- Closes the low end of a driverless vehicle's welded chassis, around two swivel castors.
- Datum: the vehicle's middle on the floor; x across, y toward the end, z up, in mm.
- Bulkhead: outer face at y 425, 850 wide up to z 120 and 994 wide above.
- Deck above: 15 thick, underside at z 165. The rear castors push it up with as much as 7.2 kN at y 535.
- Castors: axes at x ±300, y 527; each sweeps a radius of 99.
- Safety scanner: 90 diameter, axis at x 438, y 643. Its beam at z 88 must pass along both the end and the side.
- Tape sensor's plate: behind the end face, held by M8 screws at x ±50, z 48, and M6 at x ±50, z 82.
- Low guards, up to z 85, are welded to the outside.
- Floor contacts 15 high pass underneath.
- Made at 200 a year.

Castors from inside and scanner from outside leave a narrow band for this wall. The castors sweep out to y 626. I put the end face at y 635 in 5 mm plate, which leaves 4 mm inside and keeps the scanner's axis 8 mm outside. The side faces, at x ±425, lie 13 mm inside that axis, so the beam passes both.

A square corner would stand only 15 mm from the scanner's axis, inside its housing. Bevelling 75 mm off each corner gives the housing 23 mm of air.

The wall is one strip of S235, 140 mm high, laser cut and folded with four 45 degree bends of 6 mm inside radius. Welded to bulkhead and deck, it forms a box, open below, that stiffens the deck against the castors' push. The lower edge stands 25 mm above the floor and clears the contacts by 10 mm. The sensor plate's holes are 9 and 6.6 mm.

CAD program (CadQuery, mm):

```python
"""End skirt. Its end faces -y, and z = 0 is its lower edge, 25 mm above the floor."""

import math
import cadquery as cq

CLEARANCE = 25
PANEL_SEAM = 425
SIDES = (1, -1)
SKIRT_T, SKIRT_Y, SKIRT_X, SKIRT_BEVEL, SKIRT_TOP = 5, 635, 425, 75, 165  # the scanners stand outside both faces and look along them
BEND_RADIUS = 6
OVAL_X = 50
OVAL_Z = 48
TRIM_SCREW_Z = 82
CLEAR = {3: 3.4, 4: 4.5, 5: 5.5, 6: 6.6, 8: 9, 10: 11, 12: 13.5}
SKIRT_FACE = cq.Workplane("XZ", origin=(0, -SKIRT_Y, 0))


def bent_block(inset, radius):
    """A solid block inside the skirt's outer line, inset from it, with its bends rounded."""
    back = inset * math.tan(math.radians(45 / 2))
    half = [
        (SKIRT_X - SKIRT_BEVEL - back, inset - SKIRT_Y),
        (SKIRT_X - inset, SKIRT_BEVEL - SKIRT_Y + back),
        (SKIRT_X - inset, -PANEL_SEAM),
    ]
    return (
        cq.Workplane("XY")
        .polyline([(-x, y) for x, y in half[::-1]] + half)
        .close()
        .extrude(SKIRT_TOP - CLEARANCE)
        .edges("|Z and (not >Y)")
        .fillet(radius)
    )


def pair(pitch, x=0, y=0):
    """Two places, pitch apart along x."""
    return [(x + s * pitch / 2, y) for s in SIDES]


skirt = (
    bent_block(0, BEND_RADIUS + SKIRT_T)
    .cut(bent_block(SKIRT_T, BEND_RADIUS))
    .copyWorkplane(SKIRT_FACE)
    .pushPoints(pair(2 * OVAL_X, y=OVAL_Z - CLEARANCE))
    .hole(CLEAR[8], SKIRT_T)
    .copyWorkplane(SKIRT_FACE)
    .pushPoints(pair(2 * OVAL_X, y=TRIM_SCREW_Z - CLEARANCE))
    .hole(CLEAR[6], SKIRT_T)
)

result = skirt
```
